Inside a vacuum robot's dock, two charging contacts and a suction pipe are pushed forward by coil springs, 4.7 mm inside and 16 mm long at rest, and something must stand behind them. Measured from the dock's centre and the floor, with the front at −y, the springs end at y −46. They lie at x ±47.5, height 74 (contacts, 4 mm of travel) and x ±31, height 25 (pipe, 3 mm; it has its own 3 mm pegs in the springs). Fully pressed, they push back with 2.1 and 1.8 N each. The 42 × 22 pipe runs on rearward at height 25, into a soft coupling that begins at y −42. A 26 × 16 × 1.6 mm circuit board must face forward at height 73, with its back at y −54. Two posts at x ±44, y −37, 12 high, take 2.9 mm screws. Three leads go forward. Mains wiring is near. 200,000 sets a year.

One upright plate backs everything: 112 mm wide, from height 12 to 88, and 2 mm thick. It is flame-retardant ABS, because of the mains wiring.

Four 4 mm spigots guide the springs from inside. Those for the contacts are 12 mm long and those for the pipe 10, so they also end the travel at 4 and 3 mm before the coils bind.

The springs' total moment at the feet is about 310 N mm. A web beside each foot, 12 mm deep and 40 high, carries it at some 5 MPa.

The plate has a window for the pipe and three 5 mm holes through which leads can pass. Two notched posts set the circuit board's depth and centre it, with 0.1 mm of play on each side. They don't grip it, and nothing in them stops it upward, downward or forward, so it is glued into the notches at height 73.

The whole piece draws square to the plate. For that reason the screw holes in the feet are slots, open to the rear: they need no slides, and give some play in depth.

CAD program (build123d, mm):

```python
"""Contact bracket. Backs the springs of the contacts and the nozzle, and carries the beacon board."""

import math
from build123d import *

WALL = 2
DRAFT = 0.55
SIDES = (1, -1)  # left, right
CLEAR = 3.3
EYE_BOARD = (26, 16)
CONTACT_X = 47.5
SPOUT_Z = 25
PANE_Z = 73
POST_Z = 74
BRACKET_Y, BRACKET_SCREWS, MOUNT_Z = -46, [(44, -37), (-44, -37)], 12
POST_TRAVEL, NOZZLE_TRAVEL, SEAT_Y = 4, 3, -62
PIPE, NOZZLE_SPRING_X = (42, 22), 31
ALONG_Y = Plane((0, 0, 0), (-1, 0, 0), (0, 1, 0))


def rect(x0, x1, y0, y1, r=0):
    with BuildSketch() as s:
        with Locations(((x0 + x1) / 2, (y0 + y1) / 2)):
            RectangleRounded(abs(x1 - x0), abs(y1 - y0), r) if r else Rectangle(abs(x1 - x0), abs(y1 - y0))
    return s.sketch


def oblong(w, h, r=0, at=(0, 0)):
    return rect(at[0] - w / 2, at[0] + w / 2, at[1] - h / 2, at[1] + h / 2, r)


def disc(d, at=(0, 0)):
    with BuildSketch() as s:
        with Locations(at):
            Circle(d / 2)
    return s.sketch


def slot(w, h, at=(0, 0)):
    with BuildSketch() as s:
        with Locations(at):
            SlotOverall(max(w, h), min(w, h), rotation=0 if w > h else 90)
    return s.sketch


def pad(sketch, a, b, draft=DRAFT, on=Plane.XY):
    """The sketch at level a, carried to level b and narrowing by the draft."""
    base, solids = on.offset(a), []
    for face in sketch.faces():
        solid = Solid.extrude(base * face, on.z_dir * (b - a))
        if draft:
            walls = [f for f in solid.faces() if abs(f.normal_at().dot(on.z_dir)) < 0.5]
            solid = solid.draft(walls, Plane(base.origin, z_dir=on.z_dir * (b - a)), draft)
        solids.append(solid)
    return solids[0] if len(solids) == 1 else Compound(solids)


def rod(d, a, b, at=(0, 0), on=Plane.XY):
    return pad(disc(d, at), a, b, 0, on)


def peg(d, a, b, at=(0, 0), on=Plane.XY):
    return pad(disc(d, at), a, b, DRAFT, on)


def join(*solids):
    add(list(solids))


def cut(*solids):
    add(list(solids), mode=Mode.SUBTRACT)


with BuildPart() as p:
    join(pad(rect(-56, 56, MOUNT_Z, 88, 4) + rect(-56, 56, MOUNT_Z, 30), BRACKET_Y, BRACKET_Y + WALL, 0, ALONG_Y))
    for x, y in BRACKET_SCREWS:
        foot = rect(x - 8, x + 8, MOUNT_Z, MOUNT_Z + WALL) + rect(x + math.copysign(6.6, x), x + math.copysign(8, x), MOUNT_Z, MOUNT_Z + 40)
        join(pad(foot, BRACKET_Y + WALL, y + 5, 0.5, ALONG_Y))
        cut(pad(slot(CLEAR, 16, (x, y + 6.3)), 0, 20, 0))
    join(*(peg(4, BRACKET_Y, SEAT_Y + POST_TRAVEL, (s * CONTACT_X, POST_Z), ALONG_Y) for s in SIDES))
    join(*(peg(4, BRACKET_Y, SEAT_Y + NOZZLE_TRAVEL + 3, (s * NOZZLE_SPRING_X, SPOUT_Z), ALONG_Y) for s in SIDES))
    join(*(pad(oblong(3, 10, 0, (s * (EYE_BOARD[0] / 2 + 0.5), PANE_Z)), BRACKET_Y, BRACKET_Y - 10, DRAFT, ALONG_Y) for s in SIDES))
    cut(pad(oblong(EYE_BOARD[0] + 0.2, 20, 0, (0, PANE_Z)), BRACKET_Y - 8, BRACKET_Y - 11, 0, ALONG_Y))
    cut(pad(oblong(PIPE[0] + 0.6, PIPE[1] - 0.2 + 0.6, 2.6, (0, SPOUT_Z + 0.1)), BRACKET_Y - 1, BRACKET_Y + 3, 0, ALONG_Y))
    cut(*(rod(5, BRACKET_Y - 1, BRACKET_Y + 3, (x, POST_Z - 12), ALONG_Y) for x in (-CONTACT_X, 0, CONTACT_X)))

result = p.part
```
